To tighten a drive chain, a gearmotor has to slide along an 8 mm steel side plate and be clamped there. This part goes between the two. Datum is the motor's shaft, x pointing away from the wheel's axle, which is 90 mm off. The gearhead is 90 mm square, with a 34 mm pilot and M6 threads on a 73.5 mm square. On the far side of the side plate run the chain, within 30 mm of the x axis near the shaft, and a tyre of 75 mm radius about the axle. Clamp screws are turned from that side. An M4 draw screw pulls along x. From a new chain's place the motor slides 2 mm toward the axle and 6 mm away from it. The chain pulls with 702 N at peak. Each vehicle has two, so 600 a year.

The plate has to lie flat on the side plate and hold threads, so it is laser-cut S235, 8 mm thick, 92 × 96 mm. The gearhead's four screws are sunk 13.5 mm wide, so no head stops it sliding. A 34.2 mm hole centres the pilot.

Four M6 clamp threads sit at x -8 and 22, y ±40. There a key passes outside both the chain and the tyre: the nearest thread is 91 mm from the axle. At 5 kN each and a friction of 0.15 they hold 3 kN, against 702 N from the chain.

The draw screw enters the edge furthest from the axle, in the middle of the 8 mm thickness. Its M4 thread is 17 mm deep, which leaves length for the slide and stops short of the pilot hole.

CAD program (build123d, mm):

```python
"""Motor plate."""

from build123d import *

HEAVY = 8
FIT = 0.2  # play round the gearhead's pilot, on the diameter
MOTOR_PITCH, MOTOR_PILOT, MOTOR_PLATE, MOTOR_SINK = 73.5, 34, (92, 96), 13.5  # a 90 mm gearhead, on a plate that slides on the drive side; seat for ISO 10642 M6
MOTOR_HOLES = [(s * MOTOR_PITCH / 2, t * MOTOR_PITCH / 2) for s in (-1, 1) for t in (-1, 1)]
CLAMP_HOLES = [(x, s * 40) for x in (-8, 22) for s in (-1, 1)]
DRAW_THREAD = 17
RIGHT = (1, 0, 0)
REAR = (0, 1, 0)
UP = (0, 0, 1)
UNDER = (Align.CENTER, Align.CENTER, Align.MAX)


def facing(point, z=UP, x=None):
    """A place whose z axis points that way."""
    return Plane(point, x_dir=x or (REAR if abs(z[0]) == 1 else RIGHT), z_dir=z).location


def circles(points, d):
    with Locations(*points):
        Circle(d / 2, mode=Mode.SUBTRACT)


def tapped(places, d, depth):
    """Blind threads: the tap's diameter, and the core hole that runs on under it to the drill's point."""
    core, deep = round(d - PITCH[d], 1), depth + 3 * PITCH[d]
    with Locations(*places):
        Cylinder(d / 2, depth, align=UNDER, mode=Mode.SUBTRACT)
        Cylinder(core / 2, deep, align=UNDER, mode=Mode.SUBTRACT)
        with Locations((0, 0, -deep)):
            Cone(0, core / 2, 0.3 * core, align=UNDER, mode=Mode.SUBTRACT)


PITCH = {3: 0.5, 4: 0.7, 5: 0.8, 6: 1, 8: 1.25}
CLEAR = {3: 3.4, 4: 4.5, 5: 5.5, 6: 6.6, 8: 9}

with BuildPart() as plate:
    with BuildSketch():
        RectangleRounded(*MOTOR_PLATE, 6)
        circles([(0, 0)], MOTOR_PILOT + FIT)
        circles(CLAMP_HOLES, 6)
    extrude(amount=HEAVY)
    with Locations(*[(x, y, HEAVY) for x, y in MOTOR_HOLES]):
        CounterSinkHole(CLEAR[6] / 2, MOTOR_SINK / 2, HEAVY, 90)
    tapped([facing((MOTOR_PLATE[0] / 2, 0, HEAVY / 2), RIGHT)], 4, DRAW_THREAD)

result = plate.part
```
